- Links shoulder and elbow of a camera robot. Datum: shoulder axis (along y), arm upright; x forward, z up.
- Shoulder reducer's output at y −54: 172 mm spigot, twelve M12 on 130; peak 4,000 N·m. Its fixed case, 200 mm across, starts at y −47, its screw heads on 220 at y −30 and the turret's 270 mm rim at y −20.
- Elbow reducer's output at z 760, y −74: 112 mm spigot, eight M10 on 84; peak 1,030 N·m. Its case, 130 mm across, starts at y −67 and the elbow housing's 180 mm rim at y −62.
- Shoulder stops: two buffers of 50 × 20 mm, M10 studs, at y 8. Their faces lie about 160 mm from the axis, 33° behind and 7° ahead of upright, and meet 110 kN.
- Elbow stops: two buffers of 40 × 20 mm, M8 studs, at y −50, their common axis 115 mm from the elbow, 20° forward of down; 250 J.
- At one end of travel the elbow's rear cover comes beside the arm, its side at y −64. A deeper part of it, which reaches y −133, then stands behind the arm, nearest at x −94, z 642.
- Harness clamps stand on y −134, at z 268 and 552, with M6 at x ±21. Their guard stands on four M5 posts at x ±32, z 305 and 515.
- Greased reducers, indoors; 100 a year.

Both reducers lie to one side of the arm, so it twists as well as bends. A closed hollow section resists that best, and with the stop lugs cast on, no screws have to hold a lug against the 110 kN. I sand-cast it in ductile iron and machine it from both sides, then drill and tap for the eyebolts and buffers from the edges.

The hollow part ends at z 620. Its walls are 10 mm, with 14 under the harness clamps and 7 just above them, where the milling thins the wall. Two core windows of 40 × 80 mm leave the section open on its outer side, so it twists somewhat more there. The shoulder hub's ring, some 50 × 70 mm, the shoulder lug, 54 mm high and 93 mm deep, and the arm from z 620 to the elbow hub, some 57 mm thick, are solid. The foundry must feed all three, or they may shrink and turn porous, the lug too, which has to bear the 110 kN.

Low down the arm is 109 mm thick. Halfway up, its inner face steps from y −25 to about −71, so the elbow's cover can pass, and the section becomes some 63 mm thick and 114 mm wide.

The shoulder lug holds one buffer on each of two leaned faces, so each lands flat. The elbow lug is 36 mm thick, with one through thread for both studs.

The outer face is milled flat at y −134 for the harness clamps, with M5 threads for a guard's posts. Both hubs have a plugged grease outlet, and two side lugs take M12 eyebolts. The rear lug ends at x −80, and the elbow's cover clears it by 14 mm at the end of travel. At the pressure that the shoulder buffers see, 56 MPa, an elbow buffer bears 70 kN, and 250 J then press it in by about 2 × 250 / 70 = 7 mm, which leaves the cover some 4 mm. It would strike a lug that ended at x −86 once the buffer is pressed in by 5.5 mm. The rear lug stands at z 630, beside solid iron; at z 622 the eyebolt's tap drill would end only 1.5 mm from the hollow.

CAD program (CadQuery, mm):

```python
"""Lower arm."""

import math
import cadquery as cq


def polar(r, angle, u=0, v=0):
    return u + r * math.cos(math.radians(angle)), v + r * math.sin(math.radians(angle))


def bolt_circle(pcd, count, u=0, v=0):
    return [polar(pcd / 2, 180 / count + 360 * k / count, u, v) for k in range(count)]


def grid(us, vs):
    return [(u, v) for u in us for v in vs]


def both(size):
    return -size, size


def sign(way):
    return -1 if way[0] == "-" else 1


def disc(d, u=0, v=0):
    return [(u, v, d / 2)]


def oblong(u0, u1, v0, v1, r):
    return [(u0 + r, v0 + r, r), (u1 - r, v0 + r, r), (u1 - r, v1 - r, r), (u0 + r, v1 - r, r)]


def grown(outline, by):
    return [(u, v, r + by) for u, v, r in outline]


ARM_LENGTH = 760
EASE = 0.1
LEAD_IN = 0.5
STOCK = 3
PITCH = {5: 0.8, 8: 1.25, 10: 1.5, 12: 1.75}
CLEAR = {10: 11, 12: 13.5}
CORD, GROOVE_DEPTH = 2, 1.6  # O-rings under motors and reducers, squeezed a fifth
MARK_W = 6
DRAIN_D = 10
EYEBOLT = (12, 21)  # thread and depth for DIN 580 eyebolts of 340 kg, which come out before the arm runs
SHOULDER_PILOT, SHOULDER_PCD, SHOULDER_SCREWS = 172, 130, 12
ELBOW_PILOT, ELBOW_PCD, ELBOW_SCREWS = 112, 84, 8
SHOULDER_HUB_RING = 95
ELBOW_HUB_RING = 50
CLAMP_HEIGHT, CLAMP_PITCH = 48, 42
SHOULDER_STUD, ELBOW_STUD, BUFFER_STUD = 10, 8, 12
DRUM_R = 135
SHOULDER_Y = -54
HARNESS_Y = -158
ARM_ROWS = [(30, -104, -30, -120, 120, 5), (95, -116, -27, -98, 98, 5), (160, -127, -25, -78, 78, 6), (240, -137, -25, -66, 66, 6), (390, -138, -25, -60, 60, 6),
            (410, -139, -27, -59, 59, 6), (430, -139, -35, -59, 59, 6), (490, -139, -61, -57, 57, 6), (510, -139, -69, -57, 57, 6), (530, -139, -71, -57, 57, 6),
            (620, -135, -72, -64, 64, 6), (700, -124, -73, -72, 72, 5), (750, -116, -75, -74, 74, 5)]
ARM_WALL, ARM_WINDOWS = 10, [[(0, z - 20, 20), (0, z + 20, 20)] for z in (335, 465)]
SHOULDER_HUB = [(0, -18), (DRUM_R, -18), (DRUM_R, -110, 28), (80, -118), (0, -118)]
ELBOW_HUB = [(0, -65), (82, -65), (82, -124, 14), (54, -128), (0, -128)]
ARM_LUGS = [("+X", 128, (-47, 120)), ("-X", -80, (-92, 630))]  # way, reach and place of the two lifting lugs; the rear one clears the elbow's cover in an overrun
ELBOW_Y, ARM_PAD_Y, SHOULDER_WEB_Y, ELBOW_WEB_Y = -74, HARNESS_Y + CLAMP_HEIGHT / 2, -79, -94
ARM_CLAMPS, COVER_POSTS = (268, 552), grid(both(32), (305, 515))
SHOULDER_LUG = [(140, -60), (194, -60), (194, 33, 30), (140, 33)]
SHOULDER_STOPS = [(-54.5, "-X", 79, (8, 152)), (42.5, "+X", -112, (8, 129))]  # lean about the shoulder, way, level and place of the buffer
ELBOW_STOP_LEAN, ELBOW_STOP_T, ELBOW_STOP_OUTLINE = 160, 36, oblong(-100, -30, 95, 135, 6)
ARM_DRAINS = [(SHOULDER_WEB_Y, (0, 0)), (ELBOW_WEB_Y, (0, ARM_LENGTH))]
SKETCH_PLANE = {"X": "YZ", "Y": "XZ", "Z": "XY"}


def sheet(axis, level):
    """A workplane across an axis."""
    origin = {"X": (level, 0, 0), "Y": (0, level, 0), "Z": (0, 0, level)}[axis[-1]]
    return cq.Workplane(SKETCH_PLANE[axis[-1]], origin=origin)


def along(axis, amount):
    """An extrusion along an axis; the XZ plane faces -Y."""
    return -amount if axis[-1] == "Y" else amount


def tangents(outline):
    """For each side of an outline: where it leaves one corner, where it meets the next, and the angle of its normal."""
    sides = []
    for (u0, v0, r0), (u1, v1, r1) in zip(outline, outline[1:] + outline[:1]):
        normal = math.degrees(math.atan2(v1 - v0, u1 - u0) - math.acos((r0 - r1) / math.hypot(u1 - u0, v1 - v0)))
        sides.append((polar(r0, normal, u0, v0), polar(r1, normal, u1, v1), normal))
    return sides


def outline_sketch(axis, level, outline):
    sketch = sheet(axis, level)
    if len(outline) == 1:
        u, v, r = outline[0]
        return sketch.moveTo(u, v).circle(r)
    sides = tangents(outline)
    sketch = sketch.moveTo(*sides[-1][1])
    for (u, v, r), before, after in zip(outline, sides[-1:] + sides, sides):
        if r:
            sketch = sketch.threePointArc(polar(r, before[2] + (after[2] - before[2]) % 360 / 2, u, v), after[0])
        sketch = sketch.lineTo(*after[1])
    return sketch.close()


def prism(axis, start, end, outline):
    return outline_sketch(axis, start, outline).extrude(along(axis, end - start))


def tapered(axis, levels):
    """A drafted body through outlines at several levels."""
    return cq.Solid.makeLoft([outline_sketch(axis, level, outline).val() for level, outline in levels], True)


def revolved(profile, centre=(0, 0)):
    """A round body about Y from a profile of radius and level; a third number rounds that corner."""
    plane = cq.Plane(origin=(centre[0], 0, centre[1]), xDir=(0.6, 0, -0.8), normal=(0.8, 0, 0.6))
    section = cq.Workplane(plane).moveTo(*profile[0][:2])
    for before, corner, after in zip(profile, profile[1:], profile[2:] + profile[:1]):
        if len(corner) == 2:
            section = section.lineTo(*corner)
            continue
        tip, r = cq.Vector(*corner[:2]), corner[2]
        back = (cq.Vector(*before[:2]) - tip).normalized()
        ahead = (cq.Vector(*after[:2]) - tip).normalized()
        half = back.getAngle(ahead) / 2
        start, end = tip + back * (r / math.tan(half)), tip + ahead * (r / math.tan(half))
        middle = tip + (back + ahead).normalized() * (r / math.sin(half) - r)
        section = section.lineTo(start.x, start.y).threePointArc((middle.x, middle.y), (end.x, end.y))
    return section.close().revolve(360, (0, 0, 0), (0, 1, 0))


def seat(floor, top, d, u=0, v=0):
    """An H7 seat open to +Y, with a lead-in."""
    r = d / 2
    return revolved([(0, floor), (r, floor), (r, top - LEAD_IN), (r + LEAD_IN, top), (0, top)], (u, v))


def groove(level, bore, u=0, v=0):
    """The recess for an O-ring of this bore in a face. With no spigot inside the ring, the outer wall locates it."""
    return prism("Y", level - GROOVE_DEPTH, level, disc(bore + 2 * CORD, u, v))


def zero_mark(level, r, angle, u=0, v=0, depth=4):
    """A keyway in a rim of radius r. At the zero of an axis, a gauge blade drops into the two that face each other"""
    return prism("Y", level - depth, level, [(*polar(r + out, angle, u, v), MARK_W / 2) for out in both(2)])


def drilled(way, top, spots, d, depth):
    return sheet(way, top).pushPoints(spots).circle(d / 2).extrude(along(way, -sign(way) * depth))


def tapped(way, top, spots, d, depth):
    """Blind threads, with the tap drill running on below them."""
    return drilled(way, top, spots, d, depth).union(drilled(way, top, spots, d - PITCH[d], depth + 2 * PITCH[d]))


def lug_frame(z, lean):
    """The frame of a stop lug, leaned about the axis at height z of the lower arm."""
    return cq.Location((0, 0, z), (0, 1, 0), lean)


def section(x, y0, y1, z0, z1, fullness, slope):
    """The outline of a sculpted link at x. Fullness 2 is an ellipse and 6 nearly square; both halves lean in from the parting."""
    y, half, edges = (y0 + y1) / 2, (y1 - y0) / 2, []
    for high in (z1, z0):
        lean = slope * abs(high)
        turns = [k * math.pi / 400 for k in range(401)]
        rise = [abs(math.sin(t)) ** (2 / fullness) if 0 < k < 400 else 0 for k, t in enumerate(turns)]
        fine = [cq.Vector(x, y + (half - lean * r) * math.copysign(abs(math.cos(t)) ** (2 / fullness), math.cos(t)), high * r) for t, r in zip(turns, rise)]
        run = [0]
        for a, b in zip(fine, fine[1:]):
            run.append(run[-1] + (b - a).Length)
        points = [fine[0]]
        for k in range(1, 12):
            s = run[-1] * k / 12
            i = max(j for j, length in enumerate(run) if length <= s)
            points.append(fine[i] + (fine[i + 1] - fine[i]) * ((s - run[i]) / (run[i + 1] - run[i])))
        points.append(fine[-1])
        ways = [cq.Vector(0, -lean, way * high).normalized() * (run[-1] / 12) for way in (1, -1)]
        edges.append(cq.Edge.makeSpline(points, tangents=ways, parameters=list(range(13)), scale=False))
    return cq.Wire.assembleEdges(edges)


def even(rows, count):
    """Rows at even steps, on curves through the given ones that never overshoot them."""
    steps = [b[0] - a[0] for a, b in zip(rows, rows[1:])]
    rates = [[(v - u) / h for u, v in zip(a, b)] for a, b, h in zip(rows, rows[1:], steps)]
    slopes = [rates[0], *([2 * p * q / (p + q) if p * q > 0 else 0 for p, q in zip(a, b)] for a, b in zip(rates, rates[1:])), rates[-1]]
    for i in range(count):
        s, k = i * sum(steps) / (count - 1), 0
        while k < len(steps) - 1 and s > steps[k]:
            s, k = s - steps[k], k + 1
        t, h = s / steps[k], steps[k]
        yield [(1 + 2 * t) * (1 - t) ** 2 * a + t * (1 - t) ** 2 * h * p + t * t * (3 - 2 * t) * b + t * t * (t - 1) * h * q
               for a, b, p, q in zip(rows[k], rows[k + 1], slopes[k], slopes[k + 1])]


def sculpted(rows, plane, wall=0, draft=1.5, step=30):
    """A smooth body along the plane's X through rows (x, y0, y1, z0, z1, fullness); with a wall, the room inside it."""
    rows = [(x, y0 + wall, y1 - wall, z0 + wall, z1 - wall, n) for x, y0, y1, z0, z1, n in rows]
    count = max(8, round((rows[-1][0] - rows[0][0]) / step))
    wires = [section(*row, math.tan(math.radians(draft))).moved(plane.location) for row in even(rows, count)]
    return cq.Workplane(obj=cq.Solid.makeLoft(wires))


ALONG_ARM = cq.Plane(origin=(0, 0, 0), xDir=(0, 0, 1), normal=(-1, 0, 0))


def blend(body, hub, radius):
    """Joins a hub to the body and rounds the corner where they meet."""
    old = cq.Compound.makeCompound(body.edges().vals() + hub.edges().vals())
    return (
        body.union(hub)
        .edges()
        .filter(lambda e: old.distance(cq.Vertex.makeVertex(*e.positionAt(0.5).toTuple())) > 1e-3)
        .fillet(radius)
    )


def draft_end(level, z=0):
    """The stock to take off an end face for its draft to both sides of the parting."""
    roof = [(0, level), (150, level - 3), (150, level + 9), (-150, level + 9), (-150, level - 3)]
    return cq.Workplane("XY", origin=(0, 0, z)).polyline(roof).close().extrude(150, both=True)


# stop lugs
shoulder_lug = revolved(SHOULDER_LUG)
for lean, way, level, spot in SHOULDER_STOPS:
    beyond = prism("X", level, level + sign(way) * 400, oblong(-200, 200, -300, 300, 0))
    shoulder_lug = shoulder_lug.cut(beyond.val().moved(lug_frame(0, lean)))
elbow_lug = prism("X", *both(ELBOW_STOP_T / 2), ELBOW_STOP_OUTLINE).val().moved(lug_frame(ARM_LENGTH, ELBOW_STOP_LEAN))

# skin
skin = sculpted(ARM_ROWS, ALONG_ARM, step=20)
skin = blend(skin, revolved(SHOULDER_HUB), 8)
skin = blend(skin, revolved(ELBOW_HUB, (0, ARM_LENGTH)), 6)
skin = skin.cut(draft_end(-18.5)).cut(draft_end(-65.5, ARM_LENGTH))
for way, reach, (y, z) in ARM_LUGS:
    lug = oblong(y - 19, y + 19, z - 22, z + 22, 12)
    skin = skin.union(tapered("X", [(0, lug), (reach - sign(way) * 1.5, grown(lug, -2.5)), (reach, grown(lug, -4))]))
skin = skin.union(shoulder_lug).union(elbow_lug)

# room
room = (
    sculpted(ARM_ROWS[2:-2], ALONG_ARM, ARM_WALL)
    .cut(prism("Y", ARM_PAD_Y + 14, ARM_PAD_Y, oblong(-70, 70, 200, 590, 0)))  # thicker wall under the harness land
    .union(prism("Z", 97, 165, oblong(-52, 52, -104, -60, 14)))  # hollow root
    .cut(prism("Y", -63, -20, oblong(-90, 90, 140, 198, 6)))  # boss under the shoulder's stop lug
)
for window in ARM_WINDOWS:
    room = room.union(prism("Y", ARM_PAD_Y - 10, ARM_PAD_Y + 20, window))
room = (
    room.union(revolved([(0, -46), (100, -46), (101, -33), (119, -33), (120, -17), (0, -17)]))
    .union(revolved([(0, -130), (83, -130), (79, SHOULDER_WEB_Y - STOCK), (0, SHOULDER_WEB_Y - STOCK)]))
    .union(revolved([(0, -135), (57, -135), (54, ELBOW_WEB_Y - STOCK), (0, ELBOW_WEB_Y - STOCK)], (0, ARM_LENGTH)))
)

arm = (
    skin.cut(room)
    .cut(prism("Y", -23, -18, disc(276)))  # skirt
    .cut(prism("Y", -36, -23, disc(246)))  # screw room
    .cut(prism("Y", -45, -36, disc(208)))  # reducer room
    .cut(prism("Y", SHOULDER_Y + 5, -45, disc(208)))  # reducer land
    .cut(seat(SHOULDER_Y, SHOULDER_Y + 5, SHOULDER_PILOT + EASE))  # shoulder pilot
    .cut(groove(SHOULDER_Y, SHOULDER_HUB_RING))
    .cut(prism("Y", ELBOW_Y + 5, ELBOW_Y + 9, disc(170, 0, ARM_LENGTH)))  # elbow face
    .cut(seat(ELBOW_Y, ELBOW_Y + 5, ELBOW_PILOT, 0, ARM_LENGTH))  # elbow pilot
    .cut(groove(ELBOW_Y, ELBOW_HUB_RING, 0, ARM_LENGTH))
    .cut(drilled("+Y", SHOULDER_Y, bolt_circle(SHOULDER_PCD, SHOULDER_SCREWS), CLEAR[12], 29))  # shoulder screws
    .cut(drilled("+Y", ELBOW_Y, bolt_circle(ELBOW_PCD, ELBOW_SCREWS, 0, ARM_LENGTH), CLEAR[10], 24))  # elbow screws
    .cut(zero_mark(-23, DRUM_R, 0))
    .cut(zero_mark(ELBOW_Y + 5, 82, 180, 0, ARM_LENGTH))
    .cut(prism("Y", ARM_PAD_Y, ARM_PAD_Y - 7, oblong(-60, 60, 190, 650, 5)))  # harness land
    .cut(prism("Y", SHOULDER_WEB_Y, SHOULDER_WEB_Y - 5, disc(154)))  # shoulder screw land
    .cut(prism("Y", ELBOW_WEB_Y, ELBOW_WEB_Y - 5, disc(104, 0, ARM_LENGTH)))  # elbow screw land
    .cut(drilled("-Y", ARM_PAD_Y, grid(both(CLAMP_PITCH / 2), ARM_CLAMPS), 6, 15))  # clamp screws
    .cut(tapped("-Y", ARM_PAD_Y, COVER_POSTS, 5, 11))  # guard posts
)

# plugged ways out for spent grease, on the side of a gear room away from its inlet
for y, spot in ARM_DRAINS:
    arm = arm.cut(drilled("-Y", y, [spot], DRAIN_D - PITCH[DRAIN_D], 28)).cut(tapped("-Y", y, [spot], DRAIN_D, DRAIN_D + 4))

# eyebolts
for way, reach, spot in ARM_LUGS:
    arm = arm.cut(tapped(way, reach, [spot], *EYEBOLT))

# buffer studs
for lean, way, level, spot in SHOULDER_STOPS:
    arm = arm.cut(tapped(way, level, [spot], SHOULDER_STUD, BUFFER_STUD + 3).val().moved(lug_frame(0, lean)))
elbow_studs = drilled("-X", -ELBOW_STOP_T / 2, [(-50, 115)], ELBOW_STUD, ELBOW_STOP_T)
arm = arm.cut(elbow_studs.val().moved(lug_frame(ARM_LENGTH, ELBOW_STOP_LEAN)))

result = arm
```
